Where a robot's forearm tube ends, the first wrist housing has to be attached so that it can be taken off again. All distances run from the housing's end face toward the tube.

- The housing is 86 across, with a socket 77 across and 11 deep. Eight M3 countersunk screws come in radially 5 mm below the face, at 22.5° and every 45° from a 3 mm dowel.
- That dowel enters the socket's floor, 35.5 mm off the axis.
- A rubber band covers the screws. It lies in a rebate of the housing, 84 across and 9.5 wide, and reaches 0.6 mm past the end face.
- The tube is 82 across and starts at 9 mm. Its end is bored to 77 for 31 mm. It is joined for good, its angle fixed by two opposite 5 mm pins at 24 mm, in line with the dowel.
- Power and data leads need 50 mm free inside.
- 100 N m in bending or twist, when the arm stops hard.
- 120 a year, in coolant mist.

Housing and tube differ by only 4 mm in diameter and stand 9 mm apart, so there is no room for a flange with axial screws. Radial screws from outside solve that. I turn the piece from thick 6061 tube.

The spigot is 76.97 across with a 6 mm wall, which gives the eight M3 screws a sound thread. In twist each takes 100 / 0.0385 / 8 = 325 N. In bending the farthest takes up to twice that, 2 x 100 / 0.0385 / 8 = 650 N; an M3 of class 8.8 bears about 1.7 kN in shear before it yields. The dowel's hole is reamed in the spigot's end, so the housing goes back at the same angle after service.

Outside, a 2 mm collar of 86, 1 mm off the housing, continues its outline, and a short cone brings it down to 82 at the tube. The rubber band ends 0.4 mm short of the collar, so by itself it would let coolant creep through the 0.03 mm fit to the leads. I therefore fill the 1 mm gap all round with an oil-proof elastic sealant before the band goes on, flush with the housing's rebate. That puts 3.5 mm of sealant over the mouth of the fit. It is cut out whenever the housing comes off, and renewed afterwards. The plug behind is 76.8 across and 30 long, for a glue line of 0.1 mm. The glue sees about 0.4 MPa in twist and 0.7 MPa in bending, which is little for a structural epoxy.

The inside is 65 in the spigot and 69 in the plug, so the leads have ample way. The plug's wall of 3.9 mm carries the bending at under 10 MPa.

The part in build123d (millimetres):

```python
"""Forearm head."""

import math
from types import SimpleNamespace as Sizes
from build123d import *

CLOSE = 0.03
REAM_STOCK = 0.2
SEAM_GAP = 1  # filled all round with an elastic sealant before the band goes on
SEAM_W = Sizes(name="Wrist", d=86, rebate=84, width=9.5, row=5, spigot=77, depth=11, bore=65, screw=3, length=8, count=8, dowel=3)
DOWEL_IN = 6
FORE_D = 82
BOND, BOND_WALL, BOND_PLAY, PLUG_WALL, BOND_PIN = 30, 2.5, 0.2, 4, (5, 10)  # the end pieces are bonded into the tubes' bored ends, and clocked by two flush pins each
FORE_NECK = 9
UNDER = (Align.CENTER, Align.CENTER, Align.MAX)


def broken(corners):
    """A closed half section of (diameter, z) corners as (diameter, z, arc radius); a third number chamfers the corner, a negative one rounds it."""
    points, out = [Vector(c[0] / 2, c[1]) for c in corners], []
    for k, (d, z, *size) in enumerate(corners):
        if not size:
            out.append((d, z, 0))
            continue
        back, ahead = ((points[n % len(points)] - points[k]).normalized() for n in (k - 1, k + 1))
        leg = size[0] if size[0] > 0 else -size[0] / math.tan(math.radians(back.get_angle(ahead) / 2))
        start, end = points[k] + back * leg, points[k] + ahead * leg
        out += [(2 * start.X, start.Y, 0), (2 * end.X, end.Y, 0 if size[0] > 0 else math.copysign(size[0], back.cross(ahead).Z))]
    return out


def half_section(corners, plane=Plane.XZ):
    """The sketch that is revolved into a round piece."""
    points = broken(corners)
    with BuildSketch(plane) as sketch:
        with BuildLine():
            for (d0, z0, _), (d1, z1, radius) in zip(points[-1:] + points, points):
                if radius:
                    RadiusArc((d0 / 2, z0), (d1 / 2, z1), radius)
                elif math.hypot(d1 - d0, z1 - z0) > 1e-6:
                    Line((d0 / 2, z0), (d1 / 2, z1))
        make_face()
    return sketch.sketch


def drilled(d, depth):
    Cylinder(d / 2, depth, align=UNDER, mode=Mode.SUBTRACT)


def reamed(d, depth):
    drilled(d, depth)
    drilled(d - REAM_STOCK, depth + 1)


def facing_down(z):
    return Location((0, 0, z), (180, 0, 0))


def seam_screws(seam, d):
    """Where the radial screws pass that diameter; the socket's end face is z = 0, and it opens toward +z."""
    return [Rot(0, 0, (k + 0.5) * 360 / seam.count) * Location((d / 2, 0, -seam.row), (0, 90, 0)) for k in range(seam.count)]


def seam_dowel(seam):
    return Pos((seam.spigot + seam.bore) / 4, 0, -seam.depth)


def spigot_holes(seam):
    with Locations(seam_screws(seam, seam.spigot)):
        drilled(seam.screw, (seam.spigot - seam.bore) / 2 + 0.5)
    with Locations(seam_dowel(seam) * facing_down(0)):
        reamed(seam.dowel, DOWEL_IN + 0.5)


def plug_d(tube):
    return tube - 2 * BOND_WALL - BOND_PLAY


def bond_pins(d, start):
    """Where the two pins of a bond that begins at that height pass that diameter."""
    return [Rot(0, 0, turn) * Location((d / 2, 0, start + BOND / 2), (0, 90, 0)) for turn in (0, 180)]


def link_end_section(seam, tube, neck):
    """A spigot for the seam at one end and one for the tube at the other."""
    plug, end = plug_d(tube), neck + BOND
    bore = round(plug - 2 * PLUG_WALL)
    flare = [(seam.d, 6, -4), (tube, neck - 8, -14)] if seam.d > tube + 10 else [(seam.d, 3), (tube, neck - 2)]
    return [(seam.bore, -seam.depth, 0.3), (seam.spigot - CLOSE, -seam.depth, 0.5), (seam.spigot - CLOSE, SEAM_GAP), (seam.d, SEAM_GAP, 0.3), *flare, (tube, neck),
            (plug, neck), (plug, end, 0.8), (bore, end, 0.5), (bore, neck - 6), (seam.bore, 0)]


seam = SEAM_W
tube = FORE_D
neck = FORE_NECK

with BuildPart() as part:
    revolve(half_section(link_end_section(seam, tube, neck)), Axis.Z)
    spigot_holes(seam)
    with Locations(bond_pins(tube, neck)):
        drilled(BOND_PIN[0], BOND_PIN[1])

result = part.part
```
